This part joins the cross guides of a laser cutter to its vertical unit. The datum is the centre of the four guide blocks, on their mounting face. The blocks sit at 58 mm to each side and 75 mm above and below, each with four M6 threads 8 mm deep on a 35 mm square. On the other side, two vertical rails 15 mm wide and 278 mm long stand at 60 mm to each side, centred 11 mm up, with M4 screws. Ball-screw supports take M6 screws at 23 mm to each side, 98 and 111 mm up and 118 mm down. A top plate lies at 155 mm up and brings in the drive's push, 1500 N at its peak; its M8 screws come down at 42 and 80 mm to each side. Side plates stand at 94 mm to each side, in front, and take M5 screws from behind, 35 mm down and 35 and 106 mm up. Everything accelerates at 0.7 g. 300 a year.

Both guides need flat, parallel faces, and every kilogram has to be accelerated. I mill the part from 6061 plate, 200 x 285 x 20 mm. It weighs about 3.1 kg; in steel it would be 9.

The block screws go in from the front, where the vertical rails also lie. Their counterbores are 11 mm wide and stand in columns 40.5 and 75.5 mm from the centre. Each rail runs between two columns, with 6.5 mm to one and 2.5 mm to the other, so the plate can be bolted to its blocks first and the rails fitted afterwards.

The thickness follows from the same screws: 7 mm for the heads and 13 mm under them, so that an M6x20 enters the block by 7 of its 8 mm. It also leaves 6 mm beside the four M8 threads in the top edge, which take the drive's push.

The part in FreeCAD (millimetres):

```python
"""Carriage base. The datum, at the centre of the guide blocks on their mounting face, lies at x 0, y -40, z 980; z is up, and the vertical rails are on the -y side."""

import FreeCAD as App
import Part
from FreeCAD import Vector

HG25, HG15 = (23, 22, 48, 84, 40, 35, 6, 9, 8, 7), (15, 15, 34, 61, 28, 26, 4, 5, 5, 4.5)
RAIL_PITCH = 60
Z_RAIL = 278
PLATE = 25  # thickness of the top plate
BEAM_Z = (850, 1085)
X_RAIL_Z = (905, 1055)
X_RACK_Z = BEAM_Z[1] + 10
BASE_HALF = 100
BASE_Y = (-60, -HG25[4])
BASE_FOOT = 850
TOP_Z = X_RACK_Z + HG25[4]
X_BLOCKS = 58
Z_RAIL_X = 60
Z_RAIL_MID = 991
CHEEK = 12
SUPPORT_Z = (1072, 1097)
FOOTSTEP_Z = (852, 872)
METRIC = {3: (0.5, 3.4, 5.5, 2.5), 4: (0.7, 4.5, 7, 3), 5: (0.8, 5.5, 8.5, 4), 6: (1, 6.6, 10, 5), 8: (1.25, 9, 13, 6), 10: (1.5, 11, 16, 8)}
UP = Vector(0, 0, 1)
BACK = Vector(0, 1, 0)
FRONT = Vector(0, -1, 0)


def about(middle, size):
    return middle - size / 2, middle + size / 2


def both(half):
    return -half, half


def row(length, pitch, margin=20):
    """Places at one pitch, centred on a length."""
    count = int((length - 2 * margin) // pitch) + 1
    return [(k - (count - 1) / 2) * pitch for k in range(count)]


class Screws:
    """A set of like screws, studs or pins. The heads bear at spots and face way; grip is what they pass before the thread."""

    def __init__(self, d, length, way, spots, grip, sunk=0, through=0):
        self.d = d
        self.length = length
        self.way = way
        self.spots = [Vector(*spot) for spot in spots]
        self.grip = grip
        self.sunk = sunk  # depth of the counterbore
        self.through = through  # depth of the tapped hole, where it goes right through


def sink(screws, start, depth, d):
    return [Part.makeCylinder(d / 2, depth, spot - screws.way * start, screws.way * -1) for spot in screws.spots]


def clear(*sets):
    """Clearance holes and counterbores."""
    holes = []
    for screws in sets:
        holes += sink(screws, 0, screws.grip, METRIC[screws.d][1])
        if screws.sunk:
            holes += sink(screws, -screws.sunk, screws.sunk, METRIC[screws.d][2] + 1)
    return holes


def tap(*sets):
    """Tapped holes; a blind one has its tap drill three pitches deeper."""
    holes = []
    for screws in sets:
        pitch, depth = METRIC[screws.d][0], screws.through or screws.length - screws.grip + 2
        holes += sink(screws, screws.grip, depth, screws.d)
        if not screws.through:
            holes += sink(screws, screws.grip, depth + 3 * pitch, screws.d - pitch)
    return holes


def grid(us, vs):
    return [(u, v) for u in us for v in vs]


def block_holes(guide, us, vs):
    return [(u + a, v + b) for u, v in grid(us, vs) for a, b in grid(both(guide[5] / 2), both(guide[5] / 2))]


Z_RAIL_GRIP = HG15[1] - HG15[7]
Z_RAIL_SCREWS = Screws(HG15[6], Z_RAIL_GRIP + 10, FRONT, [(x, BASE_Y[0] - Z_RAIL_GRIP, Z_RAIL_MID + z) for x, z in grid(both(Z_RAIL_X), row(Z_RAIL, RAIL_PITCH, 10))], Z_RAIL_GRIP)
BASE_SCREWS = Screws(6, 20, FRONT, [(x, BASE_Y[0] + 7, z) for x, z in block_holes(HG25, both(X_BLOCKS), X_RAIL_Z)], 13, sunk=7)
TOP_SCREWS = Screws(8, 35, UP, [(x, sum(BASE_Y) / 2, TOP_Z + PLATE - 9) for x in (-80, -42, 42, 80)], PLATE - 9)
CHEEK_SCREWS = Screws(5, 25, BACK, [(x, BASE_Y[1] - 6, z) for x, z in grid(both(BASE_HALF - CHEEK / 2), (945, 1015, 1086))], 14, sunk=6)
SUPPORT_SCREWS = Screws(6, 40, FRONT, [(x, BASE_Y[0] - 31, z) for x, z in grid(both(23), (*about(sum(SUPPORT_Z) / 2, 13), sum(FOOTSTEP_Z) / 2))], 31, through=20)  # BK12, BF12


def make_carriage_base():
    base = Part.makeBox(2 * BASE_HALF, BASE_Y[1] - BASE_Y[0], TOP_Z - BASE_FOOT, Vector(-BASE_HALF, BASE_Y[0], BASE_FOOT))
    holes = clear(BASE_SCREWS, CHEEK_SCREWS) + tap(TOP_SCREWS, SUPPORT_SCREWS, Z_RAIL_SCREWS)
    return base.cut(holes)


result = make_carriage_base()
Part.show(result)
```
